A robot's plastic parcel tray is screwed down at four points, and its 3 mm ABS floor would creep under a tight screw. This part takes the screw's force past the plastic.

From the top down, the stack is the tray floor, then a 3.04 mm aluminium carrier sheet with 8.3 mm holes, then a metal arm tapped M5. The datum is the sheet's upper face. A countersunk M5 screw, with a head 11.2 mm across, is tightened to 5 kN and must clamp the sheet to the arm. The tray must still be held down when the robot tips it by 55°, and it comes off for service.

Parcels slide across the tray floor, so nothing may stand above it. The tray's holes can be made to suit. Four per robot: 8,000 a year.

The screw's force needs a metal path from its head to the carrier sheet. A stepped sleeve gives one, turned from 6061-T6 bar and parted off.

The distance from its shoulder to its top is 3 mm, the tray's own thickness, so the shoulder bears on the sheet with the top flush. An 18 mm flange, 1.1 mm thick, lies in a recess 1.3 mm deep in the tray floor and holds the tray down; 1.7 mm of ABS remains under it.

A flange as thick as the recess is deep would leave that ABS no play: it would just fill the step between flange and shoulder. Round a 12.3 mm hole the flange would press on 136 mm² of it, so 5 kN would give 37 MPa and squeeze it by only 0.03 mm. A tray moulded thicker than that would keep the sleeve off the sheet, and creep. So the flange is 0.2 mm thinner than the recess, which makes the step 1.9 mm, held to ±0.05 mm. The tray's designer is asked to keep the ABS under the flange to 1.6 to 1.8 mm. The tray then has 0.05 to 0.35 mm of play under the flange, which still holds it down.

The shoulder is 12 mm across. Round the 8.3 mm hole it has 59 mm² of contact, so 5 kN gives 85 MPa, which the aluminium sheet bears. An 8 mm pilot, 2 mm long, centres the sleeve in that hole and stops short of the arm, so it never takes the clamping force.

The countersink sinks the screw flush, and parcels slide over it.

The part in build123d (millimetres):

```python
"""Tray sleeve. z = 0 is the flange's top, 3 mm above the carrier sheet's upper face."""

from build123d import *

WALL = 3
SLEEVE_FLANGE = (18, 1.3)  # diameter, and the depth of the tray's recess for it
FLANGE_PLAY = 0.2  # the flange is this much thinner, so the tray isn't squeezed; the step under it is 1.9 ±0.05
SLEEVE_D = 12
SLEEVE_PILOT = (8, 2)
CLEAR = {3: 3.4, 4: 4.5, 5: 5.5, 6: 6.6}
SUNK_HEAD = {4: 8.96, 5: 11.2}


def tray_sleeve_outside():
    """From the pilot in the carrier, over the shoulder that takes the screw's force, to the flange flush with the tray's floor."""
    (flange, recess), (pilot, pilot_l) = SLEEVE_FLANGE, SLEEVE_PILOT
    tip, flange_t = -WALL - pilot_l, recess - FLANGE_PLAY
    return [(pilot / 2 - 0.3, tip), (pilot / 2, tip + 0.3), (pilot / 2, -WALL), (SLEEVE_D / 2, -WALL), (SLEEVE_D / 2, -flange_t),
            (flange / 2, -flange_t), (flange / 2, 0)]


def turned(profile):
    """A solid of revolution about z from points (radius, z)."""
    with BuildPart() as piece:
        with BuildSketch(Plane.XZ):
            Polygon(*profile, align=None)
        revolve(axis=Axis.Z)
    return piece.part


outside = tray_sleeve_outside()
with BuildPart() as sleeve:
    add(turned([(0, outside[0][1]), *outside, (0, 0)]))
    CounterSinkHole(CLEAR[5] / 2, SUNK_HEAD[5] / 2, counter_sink_angle=90)

result = sleeve.part
```
